Please design the long side section of a delivery robot's bumper. The bumper is a closed ring round the base that slides 40 mm fore and aft; this section ties its front and rear parts together. Two a robot, 200 a year.

Seen from above, with the robot's middle as datum, the outer skin runs straight at x = 300 mm and then follows corners of 105 mm radius, centred at x = 195, y = ±307.3. The end sections, 3 mm thick, come round each corner to 70 degrees from straight ahead. Rubber pads cover both seams up to about 119 mm above the floor. Fixed covers begin 131 mm above the floor, and the ring must pass under them. Keep at least 40 mm of ground clearance.

Inside, a 344 mm long plastic slide and the ends of two stiffening ribs are to be bonded on. The ring's springs push with up to 70 N, shared by both sides. Expect shoes, trolleys and mop water. Tooling money is short.

The skin is straight for most of its length and curves only at its ends, with the same section at every height. That suits sheet: 3 mm ABS, laser cut flat, with both ends bent hot over a simple form. A mould isn't worth its price at 200 a year.

Each end runs round the corner to 70.3 degrees. That leaves about 0.5 mm to the end section for fitting, and puts the seam under the pad, all but its top 10 mm, which stays in sight as a fine line.

The skirt stands from 45 to 129.5 mm above the floor. The upper edge passes 1.5 mm under the fixed covers as the ring slides. The lower edge keeps the ground clearance.

Strength isn't the issue: 35 N along a section of 84.5 x 3 mm is 0.14 N/mm². ABS is chosen because it is tough against shoes and bonds well to slide and ribs. There are no holes, so the inner face stays free for bonding, and the part fits either side when turned round.

The part in CadQuery (millimetres):

```python
"""Side skirt."""

import math
import cadquery as cq

HALF_W, HALF_L, CORNER_R = 300, 425, 105
BOW_R, BOW_ANGLE = 1250, 5
WALL = 3
SKIRT_SEAM = 70  # angle round the corner, behind the pad
SKIRT_Z = 45
PANEL_Z = 131
BUMPER_GAP = 1.5
CORNER_X = HALF_W - CORNER_R
CORNER_Y = (BOW_R - CORNER_R - CORNER_X * math.sin(math.radians(BOW_ANGLE))) / math.cos(math.radians(BOW_ANGLE)) - BOW_R + HALF_L
SKIRT_TOP = PANEL_Z - BUMPER_GAP


def sin(a):
    return math.sin(math.radians(a))


def cos(a):
    return math.cos(math.radians(a))


def on_corner(angle, inset=0):
    """A point on the skin of the front left corner, seen from above; angle 0 faces the front."""
    r = CORNER_R - inset
    return (CORNER_X + r * sin(angle), -CORNER_Y - r * cos(angle))


seam = SKIRT_SEAM + 0.3
middle = (seam + 90) / 2

skirt = (
    cq.Workplane("XY", origin=(0, 0, SKIRT_Z))
    .moveTo(*on_corner(seam))
    .threePointArc(on_corner(middle), on_corner(90))
    .lineTo(HALF_W, 0)
    .lineTo(HALF_W - WALL, 0)
    .lineTo(*on_corner(90, WALL))
    .threePointArc(on_corner(middle, WALL), on_corner(seam, WALL))
    .close()
    .extrude(SKIRT_TOP - SKIRT_Z)
    .mirror("XZ", (0, 0, 0), union=True)
)

result = skirt
```
